Insulation is needed between a motor coil and its steel tooth, and between that coil and the next. Each tooth takes two, one for each side of its coil: 1.2 million a year.

Positions are from the motor's axis and the tooth's centreline. The tooth's flank is 1.5 mm off the centreline, its tip begins at 11.1 mm, the yoke's face is at 15.7 mm, and the plane shared with the next tooth leans 15° from the centreline. The coil fills 11.4 to 15.55 mm and is wound with 0.375 mm wire after the insulation is in place. The stack is 35.7 mm long; at its ends the coil runs over plastic saddles 1.8 mm high and as wide as the tooth.

The winding runs from a 140 V bus at up to 130 °C and is later potted. Keep 1.5 mm of surface between wire and steel at the stack's ends.

The slot has little room to spare, so the insulation is a film: 0.125 mm polyester, cut on a steel-rule die and folded hot to a channel. A moulded wall would be several times as thick and take space from the copper.

The film follows the tooth's tip, its flank and the yoke. A flap then runs back along the plane shared with the next tooth and closes over a 1.3 mm lap. Lap and flap both stay open for winding, since a closed lap would keep the wire from the tip's end of the slot. Afterwards the lap is folded in first and the flap is folded shut over it. Each coil side is thus wrapped all round, and two films lie between neighbouring coils.

The liner is 38.5 mm long and stands 1.4 mm out of the stack at each end, beside the saddle. With the film's own edge that makes 1.5 mm from wire to steel. It keeps 0.02 mm from the shared plane, so the teeth can close.

CAD program (CadQuery, mm):

```python
"""Slot liner. It closes round one side of a coil, and stands out of the stack at both ends, beside the insulators' saddles."""

from math import cos, radians, sin, tan
import cadquery as cq

SLOTS, SHEETS, SHEET_T = 12, 102, 0.35
STACK_L = SHEETS * SHEET_T
TOOTH_W = 3
TOOTH_ROOT = 15.7
LINER_T, LINER_FROM, LINER_LAP, LINER_PLAY, LINER_OVERHANG = 0.125, 11.25, 1.3, 0.02, 1.4  # 1.5 from wire to steel, round the film's end


def lean(height, angle):
    return height * tan(radians(angle))


def liner_path(inset=0):
    """The film's corners, on its outer face or inset from that: a short lap, the tooth's tip, its flank, the yoke, and a flap that parts the coil from its neighbour."""
    seam = 180 / SLOTS

    def by_seam(x, off):
        return x, lean(x, seam) - (off + inset) / cos(radians(seam))

    tip, root, flank, under = LINER_FROM + inset, TOOTH_ROOT - inset, TOOTH_W / 2 + inset, 2 * LINER_PLAY + LINER_T
    slant = inset * sin(radians(seam))
    return [by_seam(LINER_FROM + LINER_LAP + slant, under), by_seam(tip, under), (tip, flank), (root, flank), by_seam(root, LINER_PLAY), by_seam(LINER_FROM + LINER_T + slant, LINER_PLAY)]


outer, inner = liner_path(), liner_path(LINER_T)
half_l = STACK_L / 2 + LINER_OVERHANG
liner = cq.Workplane("XY", origin=(0, 0, -half_l)).polyline(outer + inner[::-1]).close().extrude(2 * half_l)
for path, radius in ((outer, 2 * LINER_T), (inner, LINER_T)):
    for x, y in path[1:-1]:
        liner = liner.edges(cq.selectors.NearestToPointSelector((x, y, 0))).fillet(radius)

result = liner
```
